Slide that pushes the lowest foam ring out of a toy's magazine.

- Datum: magazine axis and underside of the deck; y back, z up.
- Ring: 33 mm across, 4 mm thick, loose in a 34.5 mm bore, lying on the deck's top at z 1.5. More rings lie on it.
- Rollers ahead grip a ring once its centre has reached y -12.
- Drive: a 3 mm pin on a 9 mm crank about y 3, turning steadily at 92 rpm. The pin reaches up to z -0.3.
- Guides: rails 28.7 mm apart, and supports at z -2.75, which end at y 11.2.
- The deck has a slot 4.3 mm wide along the middle, from y -0.6 out through its rear edge at y 23.3.
- On its way back it passes under the next ring, which has already dropped.
- Close by: a boss 3.4 mm across hangs from the deck at x 0, y -11.9, down to z -3.1. The head's back wall leans in, from y 25 at z 0 to y 22.9 at z -2.75.
- Load: 2 N, and 9 N in a jam.
- Damp rooms; 100,000 a year.

A crank pin that drives a straight slide needs a cross slot, so the feeder is a flat yoke. Its slot is 3.25 mm wide and long enough for the full 18 mm sideways travel of the pin. Nylon is tough and slides well on ABS and acetal. It swells in damp air, so the yoke is 28.2 mm wide between rails 28.7 mm apart. At 2.4 mm thick it has 0.35 mm of room in height.

One tooth, 4 mm wide, passes the deck. With the yoke on its supports it stands 2.05 mm above it, so it pushes the lowest ring and stays under the next. At the back end only the yoke's front 4 mm still lies on them, and its tail sinks by up to 5 degrees, until the front meets the deck or the tooth's heel the head's back. That leaves about 1.4 mm of tooth, still enough to push a ring 4 mm thick. Its face lies 6 mm behind the pin: at y 18 when back, 0.75 mm clear of a ring in the bore, and at y 0 when forward. That brings the ring's centre to y -16.5, well into the rollers.

The tooth's back is a ramp of 23 degrees, which lifts the next ring as the feeder returns.

Between its sides the yoke's front is cut back to 3.6 mm ahead of the pin, which leaves 0.6 mm to the boss. Under the tooth its tail ends at y 21.5 when back, short of the leaning wall.

The model, in build123d:

```python
"""Feeder. The origin is the middle of the pin's slot, on the yoke's underside; y back, z up.

With the feeder back on its supports, that is y 12, z -2.75 from the magazine's axis and the deck's underside.
"""

import math
from functools import cache
from build123d import *

FINE_DRAFT = 0.7  # degrees, on ribs, posts and bores
PLAY = 0.25  # running fits
DECK_Z = 188.8
DECK_T = 1.5
FEED_R = 9
FEED_PIN_D = 3
FEEDER_X, FEEDER_T, FEEDER_FRONT, FEEDER_TAIL = 14.1, 2.4, 3.6, 9.5
TOOTH_W, TOOTH_H, TOOTH_FACE, TOOTH_END = 4, 2.2, 6, 11.9  # it draws back 0.75 clear of the ring, which it lifts on a ramp of 23 degrees
SIDE = Plane.YZ
PLAN = Plane.XY
SUBTRACT = Mode.SUBTRACT


def slope(degrees):
    return math.tan(math.radians(degrees))


def rectangle(u0, v0, u1, v1, radius=0):
    return [(u0, v0, radius), (u1, v0, radius), (u1, v1, radius), (u0, v1, radius)]


def flipped(points, side=-1):
    return [(side * u, *rest) for u, *rest in points]


def outline(points, grow=0.0):
    """The closed wire through corners (u, v) or (u, v, radius), moved outward by grow."""
    corners = [Vector(p[0], p[1]) for p in points]
    sense = math.copysign(1, sum(a.cross(b).Z for a, b in zip(corners, corners[1:] + corners[:1])))
    runs = []
    for k, corner in enumerate(corners):
        come, go = (corner - corners[k - 1]).normalized(), (corners[(k + 1) % len(corners)] - corner).normalized()
        bend = math.atan2(come.cross(go).Z, come.dot(go))
        corner += Vector(come.Y + go.Y, -come.X - go.X) * (sense * grow / (1 + come.dot(go)))
        radius = points[k][2] if len(points[k]) > 2 else 0
        if radius:
            radius = max(radius + grow * sense * math.copysign(1, bend), 0.2)
            lead = radius * math.tan(abs(bend) / 2)
            runs.append([corner - come * lead, corner + (go - come).normalized() * (radius / math.cos(bend / 2) - radius), corner + go * lead])
        else:
            runs.append([corner])
    edges = []
    for run, following in zip(runs, runs[1:] + runs[:1]):
        edges += [Edge.make_three_point_arc(*run)] if len(run) == 3 else []
        edges.append(Edge.make_line(run[-1], following[0]))
    return Wire(edges)


def prism(plane, points, start, end, draft=0.0, grow=0.0):
    """An outline drawn on plane and extruded from start to end; it narrows toward end by the draft."""
    first = plane.offset(start) * outline(points, grow)
    if not draft:
        return Solid.extrude(Face(first), plane.z_dir * (end - start))
    return Solid.make_loft([first, plane.offset(end) * outline(points, grow - abs(end - start) * slope(draft))], ruled=True)


DECK_UNDER = DECK_Z - DECK_T
FEEDER_Z = DECK_UNDER - 0.2 - FEEDER_T


def symmetric(points):
    return points + flipped(points)[::-1]


@cache
def make_feeder():
    """A yoke for the feed wheel's pin, with a ramped tooth that stands up through the deck."""
    deck = DECK_Z - FEEDER_Z
    with BuildPart() as feeder:
        with BuildSketch():
            add(Face(outline(symmetric([(FEEDER_X, -5, 0.5), (FEEDER_X, 3.1, 0.5), (TOOTH_W / 2, 3.1), (TOOTH_W / 2, FEEDER_TAIL)]) + [(1.8 - FEEDER_X, -5), (1.8 - FEEDER_X, -FEEDER_FRONT), (FEEDER_X - 1.8, -FEEDER_FRONT), (FEEDER_X - 1.8, -5)])))
            SlotCenterToCenter(2 * FEED_R + 0.4, FEED_PIN_D + PLAY, mode=SUBTRACT)
        extrude(amount=FEEDER_T)
        add(prism(PLAN, rectangle(-TOOTH_W / 2, TOOTH_FACE, TOOTH_W / 2, TOOTH_END), FEEDER_T, deck + TOOTH_H, FINE_DRAFT))
        add(prism(SIDE, [(TOOTH_FACE + 0.5, deck + TOOTH_H), (TOOTH_END + 0.1, deck - 0.1), (TOOTH_END + 0.1, deck + 3), (TOOTH_FACE + 0.5, deck + 3)], -3, 3), mode=SUBTRACT)
    return feeder.part


result = make_feeder()
```
